In a one-way clutch, each roller (1.5 mm diameter, 8.8 mm long) has to be kept in light contact with its ramp by a spring that sits on the plastic bar behind it. From the bar's flat face, the datum, the roller's near side is 1.09 mm away at the gripping stop, 0.80 mm at work and 0.46 mm at the far stop. At work the spring must press with more than 0.06 N and hold the roller parallel to the bar. An off-centre shaft moves the roller by up to 0.16 mm either way on every turn, at up to 8,000 rpm. The pocket is 9.0 mm long. The bar is about 0.9 mm thick at its widest and 0.75 mm some 0.4 mm further in, with a 1.3 mm wide notch over its crown at mid-length; a steel ring covers it afterwards. The clutch's axis lies 0.75 mm in front of the flat face's plane. Measured from that axis, a plastic shelf at the face's foot reaches out to 5.39 mm, and the ring's bore starts at 6.4 mm. On the bar's far side the next roller comes within 0.11 mm. Count on 5 million a year, in grease at 0 to 60 °C.

A force near 0.1 N over so much travel needs a thin, long leaf. It is 0.05 mm strip of hard stainless spring steel 301, cut and bent in a progressive die, which suits 5 million a year.

The leaf is 0.57 mm wide and 8.2 mm long. Its flat middle lies on the bar, and two wings rise at 24° to rounded tips that press about 0.5 mm from the roller's ends, which keeps it parallel. The wings are formed 4° further than they sit, so they still press at the gripping stop. The force at work, about 0.1 N, is an estimate to be tested.

A tab 1.2 mm wide goes over the crown and down the far side. It bends by 100° twice, so its leg leans in under the crown of the tapering bar. Both bends are formed 3° further than they sit, so the tab grips the bar, with an estimated 0.2 N. The flat middle is 2.8 mm long, which puts the wings' roots 0.8 mm from the tab's corners, where stress gathers.

The part in CadQuery (millimetres):

```python
"""Spring, drawn as it sits with its roller at the gripping stop.

The origin is on the clutch's axis, at the roller's mid-length; x points outward and z along the roller.
The bar's flat face, the datum, is at y = -0.75, and the roller lies toward +y.
"""

from math import copysign, cos, degrees, radians, sin
import cadquery as cq

SHAFT_D = 10  # under the rollers at work: hardened shaft 10 h5
ROLLER_D = 1.5
WEDGE = 7  # between ramp and shaft: tan 3.5 = 0.06 is under the friction of 0.08, so it locks
RUN_IN = 0.3  # into the wedge: 0.13 for full torque, 0.03 for a thin shaft, 0.08 for the ramps' scatter, 0.05 for the moulding
SEAT_TILT = 8
SEAT_Y = -0.75
STRIP, WING_R, TAB_R = 0.05, 0.4, 0.2
LEAF_X, LEAF_W, LEAF_MIDDLE = 5.4, 0.57, 2.8  # the wings' roots lie well away from the tab's corners
WING_STEP, WING_STEP_L = 0.1, 1  # the wings slant outward from their roots, clear of the shelf
WING_ANGLE, TIP_ANGLE, TIP_L = 24, 32, 0.15
TAB_W, TAB_TOP, TAB_LEG, TAB_ANGLE = 1.2, 0.6, 0.6, 100


def polar(length, angle):
    return cq.Vector(length * cos(radians(angle)), length * sin(radians(angle)))


PITCH_R = (SHAFT_D + ROLLER_D) / 2
RAMP_CENTRE = cq.Vector(PITCH_R, 0) - polar(PITCH_R, WEDGE)
REST = RAMP_CENTRE + polar(PITCH_R, WEDGE + degrees(RUN_IN / PITCH_R))
REST_Y = REST.x * sin(radians(SEAT_TILT)) + REST.y * cos(radians(SEAT_TILT))
SPRING_GAP = REST_Y - ROLLER_D / 2 - SEAT_Y
WING_L = (SPRING_GAP - STRIP - (2 * WING_R + STRIP) * (1 - cos(radians(WING_ANGLE)))) / sin(radians(WING_ANGLE))


def bent_line(start, length, *bends):
    """Points and headings along a line that sets out along x; each bend is a radius, an angle and the straight after it."""
    point, heading = start + cq.Vector(length, 0), 0
    stations = [(start, heading), (point, heading)]
    for radius, angle, straight in bends:
        side = copysign(90, angle)
        centre = point + polar(radius, heading + side)
        for turned in (heading + angle / 2, heading + angle):
            stations.append((centre - polar(radius, turned + side), turned))
        heading += angle
        point = stations[-1][0] + polar(straight, heading)
        stations.append((point, heading))
    return stations


def strip(workplane, line):
    """The closed outline of the strip that lies on the left of a line with two bends."""
    a = [point.toTuple()[:2] for point, _ in line]
    b = [(point + polar(STRIP, heading + 90)).toTuple()[:2] for point, heading in line]
    return (
        workplane.moveTo(*a[0])
        .lineTo(*a[1])
        .threePointArc(a[2], a[3])
        .lineTo(*a[4])
        .threePointArc(a[5], a[6])
        .lineTo(*a[7])
        .lineTo(*b[7])
        .lineTo(*b[6])
        .threePointArc(b[5], b[4])
        .lineTo(*b[3])
        .threePointArc(b[2], b[1])
        .lineTo(*b[0])
        .close()
    )


def saddle(leg):
    """The line on which the spring's tab lies on its bar: up the seat, over the top and down the far side."""
    return bent_line(
        cq.Vector(LEAF_X, SEAT_Y), LEAF_W, (TAB_R, -TAB_ANGLE, TAB_TOP), (TAB_R, -TAB_ANGLE, leg)
    )


def wing_outline(tip):
    """One wing, seen flat on: out along its inner edge, and back along its outer one."""
    root = LEAF_MIDDLE / 2
    return [(0, root), (WING_STEP, root + WING_STEP_L), (WING_STEP, tip),
            (LEAF_W + WING_STEP, tip), (LEAF_W + WING_STEP, root + WING_STEP_L), (LEAF_W, root)]


# half of the leaf, bent from the strip and then trimmed to its outline
leaf = bent_line(
    cq.Vector(0, SEAT_Y),
    LEAF_MIDDLE / 2,
    (WING_R + STRIP, WING_ANGLE, WING_L),
    (WING_R, -TIP_ANGLE, TIP_L),
)
spring = strip(cq.Workplane("ZY", origin=(LEAF_X, 0, 0)), leaf).extrude(-2 * LEAF_W)
tip = spring.val().BoundingBox().zmax + STRIP  # just clear of the wing's end
outline = (
    cq.Workplane("XZ", origin=(LEAF_X, 0, 0))
    .polyline([(0, 0), (LEAF_W, 0), *wing_outline(tip)[::-1]])
    .close()
    .extrude(ROLLER_D, both=True)
)
spring = spring.intersect(outline).mirror("XY", union=True)

tab = strip(cq.Workplane("XY"), saddle(TAB_LEG)).extrude(TAB_W / 2, both=True)

result = spring.union(tab)
```
